The wrist of our robot tilts through 180° at up to 12°/s. Its last gear sits on the wrist's shaft inside the forearm's nose, and that gear is yours; 30 a year.

Measure along the shaft from the near end of the pinion's teeth.
- The pinion has module 2.5, 19 teeth and a 30 mm face, 73.75 mm from the shaft.
- The shaft is 50 mm, hard anodised aluminium, with a 14 × 9 × 36 mm key centred at +9.
- Before the datum, the pinion's housing comes within 35.8 mm of the shaft's axis. Behind it the gearbox begins at −14 and comes within 28.75 mm of that axis, and leads begin at −20.
- Beyond the teeth, a side plate stands at +42.
- The nose's inside has a 60 mm radius about the shaft.

The drive's clutch slips at 340 Nm on the shaft. The gear must not creep sideways. It runs greased, under a cover.

The mesh asks for 2 × 73.75 / 2.5 − 19 = 40 teeth. That makes the gear 105 mm over its tips, 7.5 mm clear of the nose all round.

At 340 Nm the teeth carry 340 / 0.05 = 6.8 kN. Over the pinion's full 30 mm face that is about 230 MPa at the root. So the gear is 42CrMo4, turned, broached, hobbed and hardened, with the bore ground afterwards.

The key pushes with 340 / 0.025 = 13.6 kN. On its 22 mm of straight flank, 3.5 mm high, that is 177 MPa, which this steel stands. The 36 mm key is longer than the teeth are wide, so a 12 mm hub extends the gear to 42 mm. The hub lies before the datum and ends 2 mm short of the gearbox and 8 mm short of the leads. Its 68 mm diameter passes the housing by 1.8 mm.

An M6 set screw in the hub, a quarter turn from the key, stops the gear from creeping.

CAD program (FreeCAD, mm):

```python
"""Pitch gear."""

import math

import FreeCAD as App
import Part
from FreeCAD import Vector

CH = 0.5  # a lead-in chamfer
RUN = 0.05  # running clearance, taken off the shaft
COAT = 0.04  # hard chrome or hard anodising adds this to a journal
PITCH = {3: 0.5, 4: 0.7, 5: 0.8, 6: 1, 8: 1.25, 10: 1.5}
KEYS = {12: (4, 1.8), 16: (5, 2.3), 22: (6, 2.8), 45: (6, 2.8), 50: (14, 3.8)}  # shaft -> DIN 6885 key width, depth in the hub; the hollow 45 takes a small key
PITCH_MODULE = 2.5
PITCH_TEETH = 40
WRIST_SHAFT = 50
Y = Vector(0, 1, 0)
Z = Vector(0, 0, 1)


def polar(r, angle):
    return Vector(r * math.cos(math.radians(angle)), r * math.sin(math.radians(angle)), 0)


def teeth(module, count, backlash=0.1):
    """A 20 degree involute spur gear, with a tooth on +x."""
    pitch, pressure = module * count / 2, math.radians(20)
    base, tip, root = pitch * math.cos(pressure), pitch + module, pitch - 1.25 * module
    involute = lambda a: math.tan(a) - a
    half = lambda r: math.degrees((math.pi * module / 2 - backlash) / (2 * pitch) + involute(pressure) - involute(math.acos(min(base / r, 1))))
    foot = max(base, root)
    tooth = []
    if foot > root:
        tooth.append(Part.LineSegment(polar(root, -half(foot)), polar(foot, -half(foot))).toShape())
    tooth.append(Part.Arc(*(polar(r, -half(r)) for r in (foot, pitch, tip))).toShape())
    tooth.append(Part.Arc(*(polar(tip, k * half(tip)) for k in (-1, 0, 1))).toShape())
    tooth.append(Part.Arc(*(polar(r, half(r)) for r in (tip, pitch, foot))).toShape())
    if foot > root:
        tooth.append(Part.LineSegment(polar(foot, half(foot)), polar(root, half(foot))).toShape())
    tooth.append(Part.LineSegment(polar(root, half(foot)), polar(root, 360 / count - half(foot))).toShape())
    return Part.Face(Part.Wire([edge.rotated(Vector(0, 0, 0), Z, k * 360 / count) for k in range(count) for edge in tooth]))


def turned(corners):
    """Revolves an outline in r and z."""
    points = [Vector(r, 0, z) for r, z in corners]
    return Part.Face(Part.makePolygon(points + points[:1])).revolve(Vector(0, 0, 0), Z, 360)


def bore(d, z0, z1):
    """A bore with a lead-in at both ends."""
    r = d / 2
    return turned([(0, z1), (r + CH, z1), (r, z1 - CH), (r, z0 + CH), (r + CH, z0), (0, z0)])


def keyway(d, z0, z1):
    width, depth = KEYS[d]
    return Part.makeBox(d / 2 + depth, width, z1 - z0, Vector(0, -width / 2, z0))


def tap(d, length, grip, spot, out):
    """A tapped hole, drilled three and a half pitches past the screw's tip."""
    return Part.makeCylinder(d / 2, length - grip + 3.5 * PITCH[d], spot - out * grip, out * -1)


PITCH_GEAR_W = 30
PITCH_HUB = 12
PITCH_GRUB = (6, 8, -2, Vector(0, (WRIST_SHAFT - RUN - COAT) / 2 + 8, -PITCH_HUB / 2), Y)

gear = teeth(PITCH_MODULE, PITCH_TEETH).extrude(Z * PITCH_GEAR_W)
hub = turned([(0, 0), (34, 0), (34, -PITCH_HUB + CH), (34 - CH, -PITCH_HUB), (0, -PITCH_HUB)])
gear = gear.fuse(hub).removeSplitter()
gear = gear.cut(bore(WRIST_SHAFT, -PITCH_HUB, PITCH_GEAR_W))
gear = gear.cut(keyway(WRIST_SHAFT, -PITCH_HUB, PITCH_GEAR_W))
gear = gear.cut(tap(*PITCH_GRUB))

result = gear.removeSplitter()
Part.show(result)
```
